An emergency stop button on a mobile robot must be easy to hit but must not be knocked by passing racks. It sits sunk in the robot's rounded cover; this part is the cup that holds it. Datum: the button's axis and the cover's foremost line.

- Cover: 1.5 mm steel, outside radius 200 mm about an upright axis 44.5 mm to the right of the button. Beyond that line the wall runs flat.
- Opening: 70 × 70 mm, corner radius 6. The part is fitted from inside.
- A rim's underside is 40 mm above the button's axis.
- Button: 16 mm thread with a nut behind; head 30 mm across, 22 mm above its seat. It must stay behind the foremost line.
- Push: 250 N.
- Colour to match the cover. 800 a year.

At 800 a year a small single-cavity tool is reasonable, and a moulding gives cup, curved flange and colour in one piece. ABS takes the push and bonds well. But the cover's colour is orange, and a red emergency stop needs a yellow ground (ISO 13850), which the moulding alone would lack. So a self-adhesive yellow disc, 60 mm across and 0.2 mm thick with a 16.2 mm hole, goes on the cup's floor before the button is fitted, which then clamps it. It shows 15 mm wide round the head.

The cup's floor lies 25 mm behind the foremost line, so the 22 mm head, on its 0.2 mm disc, stays 2.8 mm inside it. The cover curves back, which leaves the head's left side about 6 mm proud. The cup is 69 mm square at its floor, which leaves about 19 mm round the head for fingers. Its walls open at 1.5° to leave the tool. Floor, walls and flange are all 3 mm thick, so they cool alike; only the flange's left edge thins, to about 2 mm over its last 3 mm.

The flange follows the cover's inner curve and is bonded to it. It is about 8 mm wide on the left and below. On the right that would run onto the flat wall, and above it would hit the rim, so there it shrinks to about 1 mm and 1.5 mm. About 2,200 mm² of bond remains: 250 N gives 0.11 MPa on average. Peeling at the narrow sides needs a test.

The model, in CadQuery:

```python
"""Stop recess. Bonded behind the shell; the button's seat is at the origin."""

import cadquery as cq

WIDTH = 540
CORNER = 200
CX = WIDTH / 2 - CORNER
SHEET = 1.5
STOP_X = -114.5
STOP_SIZE = 70
STOP_R = 6
STOP_DEEP = 25
STOP_WALL = 3
STOP_HOLE = 16.2


def rounded(size, r):
    """A square with rounded corners."""
    return cq.Sketch().rect(size, size).vertices().fillet(r)


def behind_wall(centre, inset):
    """What lies inside a corner's wall, for a piece whose z points out of it and whose y is up."""
    return cq.Workplane("XZ").center(*centre).circle(CORNER - inset).extrude(200, both=True)


STOP_CENTRE = (-STOP_X - CX, STOP_DEEP - CORNER)  # the corner's axis, seen from the recess's floor


def stop_hollow():
    return (
        cq.Workplane("XY")
        .placeSketch(rounded(STOP_SIZE - 1, STOP_R - 0.5))
        .extrude(STOP_DEEP + 2, taper=-1.5)
        .faces("<Z")
        .edges()
        .fillet(1.5)
    )


outside = STOP_SIZE - 1 + 2 * STOP_WALL
outline = (
    cq.Workplane("XY", origin=(0, 0, -STOP_WALL))
    .center((1.5 - 8) / 2, (2 - 8) / 2)
    .rect(outside + 8 + 1.5, outside + 8 + 2)
    .extrude(STOP_DEEP + STOP_WALL)
    .edges("|Z")
    .fillet(4)
)
flange = (
    cq.Workplane("XY")
    .box(outside + 20, outside + 20, STOP_DEEP, centered=(True, True, False))
    .cut(behind_wall(STOP_CENTRE, SHEET + STOP_WALL))
)
recess = (
    cq.Workplane("XY", origin=(0, 0, -STOP_WALL))
    .placeSketch(rounded(outside, STOP_R - 0.5 + STOP_WALL))
    .extrude(STOP_DEEP + STOP_WALL, taper=-1.5)
    .faces("<Z")
    .edges()
    .fillet(1.5 + STOP_WALL)
    .union(flange)
)
back = max(recess.faces("%CYLINDER").vals(), key=lambda f: f.Area())
recess = recess.newObject(back.innerWires()[0].Edges()).fillet(STOP_WALL / 2)  # the flange's root
recess = (
    recess.intersect(outline)
    .intersect(behind_wall(STOP_CENTRE, SHEET))
    .cut(stop_hollow())
    # 16 mm stop button to IEC 60947-5-1, on a yellow disc 60 across
    .cut(cq.Workplane("XY").circle(STOP_HOLE / 2).extrude(-STOP_WALL))
)

result = recess
```
